We need the lid of a quadcopter's body, which also carries the battery. Take the frame centre as datum, x toward the tail.

It rests on eight M3 posts at (-106.5, ±15.25), (±33, ±15.25) and (131.5, ±7.5). Two 2 mm camera plates enter it from below at y = ±10.5, with tabs 8 mm long centred on x = -97. Two XT60 panel plugs come up through it at (111, ±7.7): shroud 15.7 mm along x by 8.1 mm, square toward the nose and chamfered toward the tail, with M2.5 screws 10.5 mm either side along x. They must fit only one way round.

The pack bears between x = -30 and 76 with up to 90 N, spread along that length, and overhangs it toward the nose. Two 20 mm straps loop under the plate. Live contacts are close by. Build 2,000 a year, as light as the load allows.

The load is modest and the battery contacts sit in the plate itself, so I choose phenolic laminate: it insulates, and weighs about half as much as aluminium of the same thickness.

At 2.5 mm, the span from x = 33 to 131.5 is the one to check. Its share of the pack, about 37 N, gives some 490 N mm. Beside the windows about 25 mm of width is left, so the stress is 490 / (25 x 2.5² / 6), about 19 MPa, which the laminate carries easily.

That leaves room for four long windows, which save mass. The edges draw in to 39 mm width over 25 mm lengths, where the straps sit and can't creep along. Each plug window has two square corners, into which the cutter dips, and two rounded by 2.6 mm, so a reversed plug won't enter. The whole outline is routed in one set-up.

The part in CadQuery (millimetres):

```python
"""Top plate."""

import math

import cadquery as cq

TOP_T = 2.5
CHEEK_T = 2
EDGE_BREAK = 0.5
M3_CLEAR = 3.2
M25_CLEAR = 2.7
STACK_PITCH = 30.5
WAIST_Y = 19.5
NOSE = [(-102, 4.5, 2), (-111.3, 12.8, 2), (-110.7, 17.3, 2), (-102.5, 21.2, 3), (-67, 22, 2), (-64.5, WAIST_Y, 2)]
TAIL = [(64.5, WAIST_Y, 2), (67, 21.5, 2), (120, 19.3, 3), (135.7, 9.7, 4)]
TOP_WAIST = [(6.5, WAIST_Y, 2), (10, 23.5, 2), (37, 22.5, 2), (39.5, WAIST_Y, 2)]
TOP_WINDOWS = [[(-47, 2.4, 1.1), (-37, 11.3, 2), (6, 8, 2), (13, 2.4, 1.1)], [(34, 2.4, 1.1), (40, 7.8, 2), (84, 11, 2), (94, 2.4, 1.1)]]
TIE_SLOT_X, TIE_SLOT_Y, TIE_SLOT_LENGTH, TIE_EYE_X, TIE_EYE_D = -91.5, 15.5, 12.5, -88, 3.5
SLOT_W = 2.2
NOSE_POST, MID_POST, TAIL_POST = (-106.5, STACK_PITCH / 2), (33, STACK_PITCH / 2), (131.5, 7.5)
CAMERA_W = 19
TAB_X = -97
TAB_W = 8
TAB_PLAY = 0.1
TAB_RELIEF = 1.6
XT60_X = 111
XT60_Y = 7.7
XT60_L = 15.7
XT60_W = 8.1
XT60_SCREWS = 21
XT60_KEY = 2.6
XT60_PLAY = 0.3


def pair(x, y):
    return [(x, y), (x, -y)]


def four(x, y):
    return pair(x, y) + pair(-x, y)


def both_sides(half):
    """A closed row of corners from those on the +y side."""
    return [*half, *((x, -y, *r) for x, y, *r in reversed(half) if y)]


def fore(corners):
    """The same corners ahead of the centre."""
    return [(-x, y, r) for x, y, r in reversed(corners)]


def rounded(corners):
    """A closed outline from corners (x, y, corner radius)."""
    points = [cq.Vector(x, y) for x, y, _ in corners]
    outline = cq.Workplane("XY")
    for i, (_, _, r) in enumerate(corners):
        corner = points[i]
        back = (points[i - 1] - corner).normalized()
        ahead = (points[(i + 1) % len(points)] - corner).normalized()
        half_angle = back.getAngle(ahead) / 2
        setback = r / math.tan(half_angle)
        start = corner + back * setback
        middle = corner + (back + ahead).normalized() * (r / math.sin(half_angle) - r)
        end = corner + ahead * setback
        outline = outline.lineTo(start.x, start.y) if i else outline.moveTo(start.x, start.y)
        outline = outline.threePointArc((middle.x, middle.y), (end.x, end.y))
    return outline.close()


MID_POSTS = four(*MID_POST)
XT60_HOLES = [p for side in (-1, 1) for p in pair(XT60_X + side * XT60_SCREWS / 2, XT60_Y)]
CHEEK_Y = (CAMERA_W + CHEEK_T) / 2


def tab_slot():
    """Slot for a camera plate's tab."""
    x, y = (TAB_W + TAB_PLAY) / 2, (CHEEK_T + TAB_PLAY) / 2
    r = TAB_RELIEF / 2  # reliefs, so that the ends are flat and bear on the tab
    return (
        cq.Workplane("XY")
        .moveTo(-x, -y)
        .lineTo(-x, y)
        .threePointArc((r - x, y + r), (2 * r - x, y))
        .lineTo(x - 2 * r, y)
        .threePointArc((x - r, y + r), (x, y))
        .lineTo(x, -y)
        .threePointArc((x - r, -y - r), (x - 2 * r, -y))
        .lineTo(2 * r - x, -y)
        .threePointArc((r - x, -y - r), (-x, -y))
        .close()
        .extrude(TOP_T)
    )


def plug_window():
    """Passes an XT60's shroud one way round: the cutter dips into the two square corners."""
    return (
        cq.Workplane("XY")
        .rect(XT60_L + XT60_PLAY, XT60_W + XT60_PLAY)
        .extrude(TOP_T)
        .edges("|Z and >X")
        .fillet(XT60_KEY)
        .pushPoints(pair(0.7 - (XT60_L + XT60_PLAY) / 2, (XT60_W + XT60_PLAY) / 2 - 0.7))
        .circle(SLOT_W / 2)
        .extrude(TOP_T)
    )


plate = (
    rounded(both_sides([*NOSE, *fore(TOP_WAIST), *TOP_WAIST, *TAIL]))
    .extrude(TOP_T)
    .faces(">Z")
    .edges()
    .chamfer(EDGE_BREAK)
)

for window in TOP_WINDOWS:
    plate = plate.cut(rounded(window).extrude(TOP_T))
    plate = plate.cut(rounded([(x, -y, r) for x, y, r in window]).extrude(TOP_T))

for x, y in pair(TAB_X, CHEEK_Y):
    plate = plate.cut(tab_slot().translate((x, y, 0)))

for x, y in pair(XT60_X, XT60_Y):
    plate = plate.cut(plug_window().translate((x, y, 0)))

# slots and eyes for cable ties
plate = plate.pushPoints(pair(TIE_SLOT_X, TIE_SLOT_Y)).slot2D(TIE_SLOT_LENGTH, SLOT_W).cutBlind(TOP_T)
plate = plate.pushPoints(pair(TIE_EYE_X, TIE_SLOT_Y)).circle(TIE_EYE_D / 2).cutBlind(TOP_T)

plate = plate.pushPoints(XT60_HOLES).circle(M25_CLEAR / 2).cutBlind(TOP_T)
plate = (
    plate.pushPoints([*pair(*NOSE_POST), *MID_POSTS, *pair(*TAIL_POST)])
    .circle(M3_CLEAR / 2)
    .cutBlind(TOP_T)
)

result = plate
```
